Under a robot panda's coat, this part rounds out the top of the rump, between a wire frame and the plush. Sixty are needed a year.

Heights (z) are from the floor; y runs rearward from midway between the hips.
- Coat: its inside is about 572 high at y = 200 and 213 to each side at z = 382. From there it domes over to y = 420, slightly fuller at the haunches.
- Next pad: meets this one at y = 200; it is 17 mm thick.
- Frame: a 5 mm wire arch at y = 270, radius 255, centred at z = 284.
- Tail: sits on a plane through y = 407, z = 451, whose normal rises 21° rearward.
- Stop button: its 44 mm wide plate runs back along the centreline, top at z = 475, to y = 388, then turns down to the tail.
- Below z = 432 the hind legs need room to swing.
- Visitors pat it; it must spring back.

The rump curves in both directions, so the pad is moulded in foam to the coat's inner form instead of being bent from sheet. It is a 17 mm shell, flush with the pad ahead of it. Its inside comes down on the wire arch, whose top is at 284 + 255 + 2.5 = 541.5 mm.

It starts at y = 200 and ends below at z = 432, clear of the hind legs. At the back it is cut off along the tail's plane, so the tail gets a flat seat.

The button's plate would run into the shell near its rear corner. A notch 48 mm wide therefore opens the pad from y = 370 rearward, between z = 432 and 480. It clears the plate by 2 mm on each side and 5 mm above. As the notch is open at the lower edge, the pad drops over the button from above.

The model, in build123d:

```python
"""Rump pad. The stop button stands in its notch."""

import math
from functools import cache
from build123d import *

FUR = 2
HEAD_LUMPS = {
    "cranium": ((0, -448, 329), (157, 123, 151), 4, 2.1, 1),
    "cheek": ((47, -501, 275), (124, 72, 101), -7, 2.1, 70),
    "brow": ((0, -548, 348), (74, 61, 69), 0, 2, 60),
    "muzzle": ((0, -572, 262), (54, 50, 36), 12, 2.3, 70),
    "bridge": ((0, -606, 276), (36, 38, 20), 20, 2.4, 46),
    "jaw": ((0, -547, 215), (52, 44, 16), 4, 2.3, 30),
    "lip": ((21, -593, 245), (33, 27, 17), 10, 2.4, 26),
}
TRUNK_LUMPS = {
    "shoulder": ((111, -188, 344), (78, 85, 135), 19, 2, 60),
    "haunch": ((131, 304, 320), (106, 113, 150), 7, 2, 60),
}
TRUNK_FROM, TRUNK_STEP, TRUNK_FULL, NECK_BLEND = -440, 100, 2.3, 24
TRUNK_ROWS = [  # half width, belly, back, widest line
    (161, 214, 499, 339), (165, 178, 556, 355), (163, 164, 581, 368), (162, 168, 592, 378),
    (174, 174, 596, 383), (196, 182, 592, 384), (212, 200, 581, 383), (221, 230, 563, 381)]
THROAT_DOME, RUMP_DOME = (-430, 70), (200, 222)
RUFF_BACK = -329
COAT_LEAN = 21
FAR = 800
DENTS = {  # centre, spread, depth
    "cleft": ((0, -620, 231), (5, 14, 11), 5), "nose bed": ((0, -636, 250), (34, 30, 10), 5),
    "smile": ((47, -594, 228), (10, 12, 6), 3.5), "corner of the mouth": ((58, -584, 235), (12, 11, 5), 3)}
PATCH_AT = ((61, -586, 304), 28, 4)
PATCH_SLANT = -58
PATCH_FLAT = ((31, 13), 34)
EAR_AT, EAR_FLAT = ((127, -501, 392), 60, 28, -64), ((42, 20), 50)
TAIL_AT = ((0, 407, 451), 180, COAT_LEAN)
RUMP_NOTCH = (48, 370, 480)
PAD_IN, PAD_LOW, PAD_SEAMS, FLANK = 19, 432, (-400, -22, 200), ((66, 135), 290)


def face_plane(at, turn, rise, twist=0):
    """A plane at a point of the body: its normal is turned from straight ahead (-y), and raised."""
    return Plane(Pos(at) * Rot(0, 0, turn) * Rot(90 - rise, 0, 0) * Rot(0, 0, twist))


EAR_PLANE = face_plane(*EAR_AT)
TAIL_PLANE = face_plane(*TAIL_AT)
FLATS = [(*map(tuple, (p.origin, p.x_dir, p.y_dir, p.z_dir)), *size)
         for p, size in ((face_plane(*PATCH_AT, PATCH_SLANT), PATCH_FLAT), (EAR_PLANE, EAR_FLAT))]


def turned(y, z, angle):
    c, s = math.cos(math.radians(angle)), math.sin(math.radians(angle))
    return y * c - z * s, y * s + z * c


def blend(a, b, reach):
    return min(a, b) - max(reach - abs(a - b), 0) ** 3 / (6 * reach ** 2)


def oval(x, y, z, rx, ry, rz, n):
    u, v, w = abs(x) / rx + 1e-9, abs(y) / ry + 1e-9, abs(z) / rz + 1e-9
    g = (u ** n + v ** n + w ** n) ** (1 / n)
    return (g - 1) / math.hypot((u / g) ** (n - 1) / rx, (v / g) ** (n - 1) / ry, (w / g) ** (n - 1) / rz)


def lump(p, centre, half, nod, n):
    return oval(p[0] - centre[0], *turned(p[1] - centre[1], p[2] - centre[2], -nod), *half, n)


def trunk_row(y):
    """Half width, belly, back and widest line at y, on a fair curve along the rows."""
    k, t = divmod((y - TRUNK_FROM) / TRUNK_STEP, 1)
    rows = [TRUNK_ROWS[min(max(int(k) + i, 0), len(TRUNK_ROWS) - 1)] for i in (-1, 0, 1, 2)]
    share = ((1 - t) ** 3, 3 * t ** 3 - 6 * t * t + 4, 1 + 3 * t * (1 + t - t * t), t ** 3)
    return [sum(s * v for s, v in zip(share, column)) / 6 for column in zip(*rows)]


def body_form(p):
    x, y, z = p
    half, low, high, mid = trunk_row(y)
    past, dome = (min(y - THROAT_DOME[0], 0), THROAT_DOME[1]) if y < 0 else (max(y - RUMP_DOME[0], 0), RUMP_DOME[1])
    d = oval(x, past, z - mid, half, dome, high - mid if z > mid else mid - low, TRUNK_FULL)
    for *shape, reach in TRUNK_LUMPS.values():
        d = blend(d, lump((abs(x), y, z), *shape), reach)
    if y > RUFF_BACK + 50:
        return d
    head = math.inf
    for *shape, reach in HEAD_LUMPS.values():
        one = lump(p, *shape)
        head = blend(head, blend(one, lump((-x, y, z), *shape), reach) if shape[0][0] else one, reach)
    return blend(d, head, NECK_BLEND)


def fur_form(p):
    """The body's form, pressed flat under eye patches and ears, and dented at the nose and along the mouth."""
    d, left = body_form(p), (abs(p[0]), p[1], p[2])
    for origin, across, up, out, (long, wide), fade in FLATS:
        u, v, w = (sum((q - o) * a for q, o, a in zip(left, origin, axis)) for axis in (across, up, out))
        t = min(max(1 - oval(u, v, w, long, wide, long, 2.4) / fade, 0), 1)
        d += (w - d) * t ** 3 * (10 - 15 * t + 6 * t * t)
    return d + sum(depth * math.exp(-sum(((q - c) / r) ** 2 for q, c, r in zip(left, at, spread))) for at, spread, depth in DENTS.values())


def touch(form, start, way):
    """Where a line from inside leaves the form, and the outward normal there."""
    (x, y, z), (u, v, w) = start, Vector(way).normalized()
    depth = lambda r: form((x + r * u, y + r * v, z + r * w))
    near, inside = 1, depth(1)
    while (outside := depth(far := near + max(-0.8 * inside, 3))) < 0:
        near, inside = far, outside
    for _ in range(4):
        r = near + (far - near) * inside / (inside - outside)
        near, inside, far, outside = (r, d, far, outside) if (d := depth(r)) < 0 else (near, inside, r, d)
    x, y, z = x + r * u, y + r * v, z + r * w
    return Vector(x, y, z), Vector(form((x + 0.01, y, z)) - d, form((x, y + 0.01, z)) - d, form((x, y, z + 0.01)) - d).normalized()


def sections(form, axis, stations, around, stretch=(1, 1, 1)):
    """Rings on the form. A station is a point inside, and the angle off the axis at which the ring is seen from it."""
    axis = Vector(axis).normalized()
    right = Vector(-1, 0, 0)
    spokes = [right * math.cos(a) + axis.cross(right) * math.sin(a) for a in (math.tau * k / around for k in range(around))]
    way = lambda spoke, a: [v * k for v, k in zip(axis * math.cos(a) + spoke * math.sin(a), stretch)]
    return [[touch(form, at, way(spoke, math.radians(a))) for spoke in spokes] for at, a in stations]


def lofted(rings, depth):
    """The solid through the rings, taken in by depth."""
    wires = []
    for ring in rings:
        points = [p - n * depth for p, n in ring]
        if ring is rings[0] or ring is rings[-1]:
            middle = sum(points, Vector()) / len(points)
            up = (points[0] - middle).cross(points[len(points) // 4] - middle).normalized()
            points = [p - up * (p - middle).dot(up) for p in points]
        half, loop = len(points) // 2, points * 2
        way = lambda k: (8 * (loop[k + 1] - loop[k - 1]) - loop[k + 2] + loop[k - 2]) / 12
        wires.append(Wire([Edge.make_spline(loop[k:k + half + 1], [way(k), way(k + half)], parameters=list(range(half + 1)), scale=False) for k in (0, half)]))
    return Solid.make_loft(wires)


def between(x=(-FAR, FAR), y=(-FAR, FAR), z=(-FAR, FAR)):
    return Solid.make_box(x[1] - x[0], y[1] - y[0], z[1] - z[0], Plane((x[0], y[0], z[0])))


@cache
def trunk_rings():
    middle = TRUNK_ROWS[-1][3]
    along = [((0, y, trunk_row(y)[3]), 90) for y in (*range(-445, -345, 10), *range(-345, 250, 22))]
    return sections(fur_form, (0, 1, 0), along + [((0, 271, middle), a) for a in (*range(90, 5, -6), 1)], 48)


@cache
def trunk(depth):
    return lofted(trunk_rings(), depth)


def plush(outside, inside, cut, frame=Location(), side=1):
    """A panel of plush or foam between two forms, trimmed square in its own frame; side -1 gives its mirror image."""
    with BuildPart() as panel:
        add(frame.inverse() * outside)
        add(cut, mode=Mode.INTERSECT)
        add(frame.inverse() * inside, mode=Mode.SUBTRACT)
        if side < 0:
            mirror(about=Plane.YZ, mode=Mode.REPLACE)
    return panel.part


PADS = {  # depth under the white fur, and the part of the trunk that the pad covers
    "Shoulder pad": (2 * FUR, dict(y=PAD_SEAMS[:2], z=(PAD_LOW, FAR))),
    "Back pad": (FUR, dict(y=PAD_SEAMS[1:], z=(PAD_LOW, FAR))),
    "Rump pad": (FUR, dict(y=(PAD_SEAMS[2], FAR), z=(PAD_LOW, FAR))),
    "Flank pad": (2 * FUR, dict(x=(0, FAR), y=FLANK[0], z=(FLANK[1], PAD_LOW))),
}


def make_pad(name, side=1):
    depth, part = PADS[name]
    return plush(trunk(depth), trunk(PAD_IN), between(**part), side=side)


def rump_notch():
    wide, front, top = RUMP_NOTCH
    return between((-wide / 2, wide / 2), (front, FAR), (PAD_LOW, top))


with BuildPart() as pad:
    add(make_pad("Rump pad"))
    split(bisect_by=TAIL_PLANE, keep=Keep.BOTTOM)
    add(rump_notch(), mode=Mode.SUBTRACT)

result = pad.part
```
